- Two of these hold the hinge pins of a hatch under the deck of a robotic mower. The hatch is put in first, and they follow from below.
- Datum: the pin's axis, z up; y runs outward from the face where the keeper may begin.
- Pin: 4.7 mm across, from the hatch's arm at y = -0.4 out to y = 3.3. It turns 78 degrees.
- Deck underside: 2.8 mm above the axis, sloping at 12 degrees along x.
- Boss on the deck for a 2.9 mm screw: centre y = 7.8, 7.5 mm across, face 7.2 mm below the axis.
- Load: a 10 N push on the open hatch levers each pin down with about 55 N.
- Rain, dust and clippings; no lubrication.
- 60,000 a year.

With the deck close above the pin, the keeper only has to carry it from below; the deck stops it from lifting out. That allows an open cradle, which needs no snap and no threading of the pin.

The upright is 10 mm wide and 3.6 mm thick, with a 5 mm slot that is round at the bottom. The 4.7 mm pin has 0.15 mm of play all round. Acetal lets it turn dry, and moulds in a plain two-plate tool.

A base 14 mm wide and 5 mm thick lies against the boss, with one 3.2 mm screw hole. The pin's load acts 6 mm from the screw, so the base bends with 55 x 6 = 330 N mm. Across the hole, 10.8 mm of width is left, with a section modulus of 45 mm³. That gives 7 MPa, which is low for acetal.

The model, in FreeCAD:

```python
"""Hinge keeper. Cradles one pin of the hatch under the deck; y runs outward from the hinge arm. z counts from the ground: the pin's axis lies at x = 0, z = 208.7."""

import math
import FreeCAD as App
import Part
from FreeCAD import Vector

SHELL_WALL = 3
DRAFT = 1.5
DECK_ANGLE = 12
DECK_KNEE = (-96, 230)
HINGE_X = -169
HINGE_Z = 208.7
HINGE_PIN = 5
KEEPER_SCREW = 7.8
KEEPER_Z = 201.5
KEEPER_BASE = (14, 5)
CLEAR_SMALL = 3.2


def lean(height, degrees=DRAFT):
    return height * math.tan(math.radians(degrees))


def oblong(length, width, radius, y, z, inset=0.0):
    """A closed wire round a rectangle centred on (0, y), moved in by inset; the corners' radius follows."""
    r = radius - inset
    arcs = []
    for i, j, start in ((-1, -1, 180), (1, -1, 270), (1, 1, 0), (-1, 1, 90)):
        centre = Vector(i * (length / 2 - radius), y + j * (width / 2 - radius), z)
        angles = [math.radians(start + turn) for turn in (0, 45, 90)]
        arcs.append([centre + Vector(r * math.cos(a), r * math.sin(a), 0) for a in angles])
    edges = []
    for arc, after in zip(arcs, arcs[1:] + arcs[:1]):
        edges += [Part.Arc(*arc).toShape(), Part.makeLine(arc[2], after[0])]
    return Part.Wire(edges)


def deck(x):
    """z at x on the straight slope before the deck's knee."""
    return DECK_KNEE[1] - lean(DECK_KNEE[0] - x, DECK_ANGLE)


(wide, thick), top = KEEPER_BASE, deck(HINGE_X - 5) - SHELL_WALL - 0.1

# Base, narrowing downward
deep = KEEPER_SCREW + 4.5
base = Part.makeLoft([
    oblong(wide, deep, 1, deep / 2, KEEPER_Z - thick, lean(thick)),
    oblong(wide, deep, 1, deep / 2, KEEPER_Z),
], True, True)

# Post, narrowing upward
post = Part.makeLoft([
    oblong(10, 3.6, 1, 1.8, KEEPER_Z),
    oblong(10, 3.6, 1, 1.8, top, lean(top - KEEPER_Z, 0.5)),
], True, True)
keeper = base.fuse(post).removeSplitter()

# Cradle for the pin, open at the top
half = HINGE_PIN / 2
radius = half - 0.05
floor = HINGE_Z - half
flat = half - radius
mid = radius * math.sqrt(0.5)
left = [Vector(-half, -1, floor + radius), Vector(-flat - mid, -1, floor + radius - mid), Vector(-flat, -1, floor)]
right = [Vector(flat, -1, floor), Vector(flat + mid, -1, floor + radius - mid), Vector(half, -1, floor + radius)]
cradle = Part.Wire([
    Part.Arc(*left).toShape(),
    Part.makeLine(left[2], right[0]),
    Part.Arc(*right).toShape(),
    Part.makeLine(right[2], Vector(half, -1, top + 1)),
    Part.makeLine(Vector(half, -1, top + 1), Vector(-half, -1, top + 1)),
    Part.makeLine(Vector(-half, -1, top + 1), left[0]),
])
keeper = keeper.cut(Part.Face(cradle).extrude(Vector(0, 6, 0)))

# Screw hole
keeper = keeper.cut(Part.makeCylinder(CLEAR_SMALL / 2, thick + 2, Vector(0, KEEPER_SCREW, KEEPER_Z - thick - 1)))

result = keeper
Part.show(result)
```
